The flap carries a shaver's sideburn trimmer and is tipped up 80 to 100° by a fingernail; 300,000 are made a year. From the hinge axis (y toward the base, z up), its pocket is 34.6 mm wide, runs from y = -2 to 9.1 with a front lip at z = 1.6, and has end ledges at z = 0.6, side walls with 1.3 mm holes for 1.2 x 6 mm pins knurled to 1.28 mm, two flat leaf springs at x = ±10.9 with their tops at z = -2.17, windows 2.8 mm wide there through front wall and floor, up to z = 0.1, and two ribs at x = ±8.1, y = 4.8 with their tops at z = -1.77. Under the flap lie a 0.3 mm fixed comb (1.3 mm holes at x = ±14.2, y = 3.8), a 0.25 mm blade and its 0.9 mm follower, which slides ±1.1 mm with slots 2.1 mm wide at x = ±8.1, y = 4.8, and a 0.12 mm spring strip with 1.4 mm holes there; the teeth, at y = 8.5, must stand 3 N when raised, and a thumb may press 30 N on the shut flap.

Hinge, detent and blade guide are moulded as one piece in ABS, with a 1.2 mm plate 34.4 mm wide. The plate lies on the end ledges when shut. Raised, it leans on the pocket's lip at 97°.

The pin bores are 1.16 mm, so the knurls bite into the flap and the pins turn in the side walls.

Two noses on the heel work the leaf springs. Each has two corners, 2.7 and 2.8 mm from the axis, so a corner must push its spring down about 0.6 mm to pass. It then stands 27° (shut) or 31° (raised) past centre and still presses. I expect about 4 N at the teeth, to be tested, as the flap's own give may cut it to 2.5 N.

Oval pegs, 2.8 x 2 mm, guide the follower. They are 1.55 mm long, which leaves the stack 0.1 mm of lift under the staked strip. Under a thumb the plate sags 0.2 mm, until their staked heads rest on the pocket's ribs. Two more studs stake the comb.

CAD program (CadQuery, mm):

```python
"""Trimmer flap."""

from math import acos, atan2, cos, degrees, hypot, radians, sin, sqrt
import cadquery as cq

BOTH = (1, -1)
PLAY = 0.1
GAP = 0.2
STAKE_D = 1.2
STAKE_H = 0.5
THICK = 24
TOP = THICK / 2
SURROUND_X = 19.2
SURROUND_Z = TOP + 0.5
POCKET_X = 17.3
FLAP_L = 6.4
FLAP_R = 1.8
GROOVES = 53
GROOVE_PITCH = 0.6
HINGE_Y = -6.7
HINGE_Z = TOP - 1.1
HINGE_L = 6
HINGE_BORE = 1.16
FLAP_Z = 0.6
COMB_T = 0.3
KNIFE_T = 0.25
FOLLOWER_T = 0.9
PRESSER_T = 0.12
STAKE_X = 14.2
STAKE_Y = 3.8
PEG_X = 8.1
PEG_Y = 4.8
PEG_L = 2.8
PEG_W = 2
NOSE_H, NOSE_R, NOSE_W, NOSE_LEADS = 2.44, 2.6, 2, (31, 27)  # raised or shut, a corner of each nose stands this angle past its centre
LEAF_X = 10.9
POCKET_FRONT = HINGE_Y - FLAP_R - GAP
FLAP_X = POCKET_X - PLAY
KNIFE_Z = FLAP_Z - COMB_T - KNIFE_T
PRESSER_Z = KNIFE_Z - FOLLOWER_T - PLAY - PRESSER_T
LIP = HINGE_Y - POCKET_FRONT, SURROUND_Z - HINGE_Z  # the open flap leans on the pocket's lip
FLAP_OPEN = degrees(atan2(*LIP) + acos(FLAP_R / hypot(*LIP)))
NOSE_CORNERS = [(-NOSE_H / cos(radians(lead)) * sin(radians(angle)), -NOSE_H / cos(radians(lead)) * cos(radians(angle)))
                for lead, angle in zip(NOSE_LEADS, (FLAP_OPEN - NOSE_LEADS[0], NOSE_LEADS[1]))]


def post(x, y, d, z0, z1):
    return cq.Workplane("XY", origin=(x, y, z0)).circle(d / 2).extrude(z1 - z0)


def stud(x, y, d, head, z0, z1, staked):
    """A stud down to z1 with its heat-staked head, or as moulded with the same volume."""
    if staked:
        return post(x, y, d, z0, z1).union(post(x, y, head, z1, z1 - STAKE_H))
    return post(x, y, d, z0, z1 - STAKE_H * (head / d) ** 2)


staked = True

flap = (
    cq.Workplane("YZ")
    .moveTo(-sqrt(FLAP_R**2 - FLAP_Z**2), FLAP_Z)
    .radiusArc((0, FLAP_R), FLAP_R)
    .lineTo(FLAP_L - FLAP_R, FLAP_R)
    .lineTo(FLAP_L, FLAP_R - 0.4)
    .lineTo(FLAP_L, FLAP_Z)
    .close()
    .extrude(FLAP_X, both=True)
)
grooves = (
    cq.Workplane("XZ", origin=(0, 0.4, FLAP_R))
    .rarray(GROOVE_PITCH, 1, GROOVES, 1)
    .polygon(4, 0.25 * sqrt(2))
    .extrude(-4.1)
)
flap = flap.cut(grooves)

for s in BOTH:  # hinge lugs, detent noses, the follower's guide pegs and the comb's studs
    lug = (
        cq.Workplane("YZ", origin=(s * FLAP_X, 0, 0))
        .moveTo(-1.5, 0)
        .threePointArc((0, -1.5), (1.5, 0))
        .lineTo(1.5, FLAP_Z + GAP)
        .lineTo(-1.5, FLAP_Z + GAP)
        .close()
        .extrude(-s * 4)
    )
    nose = (
        cq.Workplane("YZ", origin=(s * LEAF_X, 0, 0))
        .moveTo(*NOSE_CORNERS[0])
        .radiusArc(NOSE_CORNERS[1], -NOSE_R)
        .lineTo(1.4, -0.8)
        .lineTo(1.4, FLAP_Z)
        .lineTo(-FLAP_R, FLAP_Z)
        .lineTo(-FLAP_R, 0)
        .close()
        .extrude(NOSE_W / 2, both=True)
    )
    peg = (
        cq.Workplane("XY", origin=(s * PEG_X, PEG_Y, FLAP_Z))
        .slot2D(PEG_L, PEG_W)
        .extrude(PRESSER_Z + PRESSER_T - FLAP_Z)
    )
    flap = (
        flap.union(lug)
        .union(nose)
        .union(peg)
        .union(stud(s * PEG_X, PEG_Y, STAKE_D, 2.5, FLAP_Z, PRESSER_Z, staked))
        .union(stud(s * STAKE_X, STAKE_Y, STAKE_D, STAKE_D + 0.9, FLAP_Z, FLAP_Z - COMB_T, staked))
    )

for s in BOTH:
    bore = (
        cq.Workplane("YZ", origin=(s * (SURROUND_X - HINGE_L / 2), 0, 0))
        .circle(HINGE_BORE / 2)
        .extrude((HINGE_L + 1) / 2, both=True)
    )
    flap = flap.cut(bore)

result = flap
```
